We need 400,000 shafts a year for the rotors of a toy drone, each carrying a gear wheel at one end and a propeller driver at the other. Along its axis, from a datum on the arm's seam and positive toward the propeller, the wheel's hub lies from -9.5 to -6.0 with a 1.5 mm bore, two oil-filled bronze bushes of 1.5 mm bore have their outer faces at -5.7 and 10.2, and the driver starts at 10.6 with a 1.34 mm bore 5 mm deep. Wheel and driver must not slip at 6.2 mN m, the thrust of 0.52 N pulls the shaft out in some places and pushes it in in others, it turns at up to 6,700 rpm, and the wheel and then the bushes go on from the propeller's end.

Everything goes on from one end, so the diameters step down toward it: a 2.6 mm head, a 1.6 mm knurled seat for the wheel, a 1.46 mm journal and a 1.44 mm knurled tip. The wheel's 1.5 mm bore slips over the journal and bites only on its seat. The head stops it there and carries the pull when thrust draws the shaft out. Each knurl has 0.1 mm of interference.

At this volume the shaft is cold headed from wire, which forms the head without cutting a thicker bar down. It is then knurled, hardened and ground where it runs in the bushes, with 0.04 mm of play. Torque gives only 16 × 6.2 / (π × 1.44³) = 11 MPa, so wear decides the material. Stainless steel 420 hardens and doesn't need plating. The length is 25.7 mm.

The model, in CadQuery:

```python
"""Rotor shaft."""

import cadquery as cq

WHEEL_HUB = (3.8, -9.5, -6)
SHAFT_D, SHAFT_SEAT, SHAFT_TIP, SHAFT_HEAD, SHAFT_END = 1.5, 1.6, 1.44, (2.6, 0.6), 15.6
RUNNING = 0.04
DRIVER_Z = 10.6


def shaft_outline():
    """(radius, z) from the head to the tip; the gear's seat and the tip are knurled."""
    head, (_, low, high), journal = SHAFT_HEAD[0] / 2, WHEEL_HUB, (SHAFT_D - RUNNING) / 2
    return [(0, low - SHAFT_HEAD[1]), (head - 0.15, low - SHAFT_HEAD[1]), (head, low - SHAFT_HEAD[1] + 0.15), (head, low), (SHAFT_SEAT / 2, low), (SHAFT_SEAT / 2, high - 0.3), (journal, high - 0.1),
            (journal, DRIVER_Z - 0.2), (SHAFT_TIP / 2, DRIVER_Z), (SHAFT_TIP / 2, SHAFT_END - 0.3), (SHAFT_TIP / 2 - 0.15, SHAFT_END), (0, SHAFT_END)]


shaft = cq.Workplane("XZ").polyline(shaft_outline()).close().revolve(360, (0, 0, 0), (0, 1, 0))

result = shaft
```
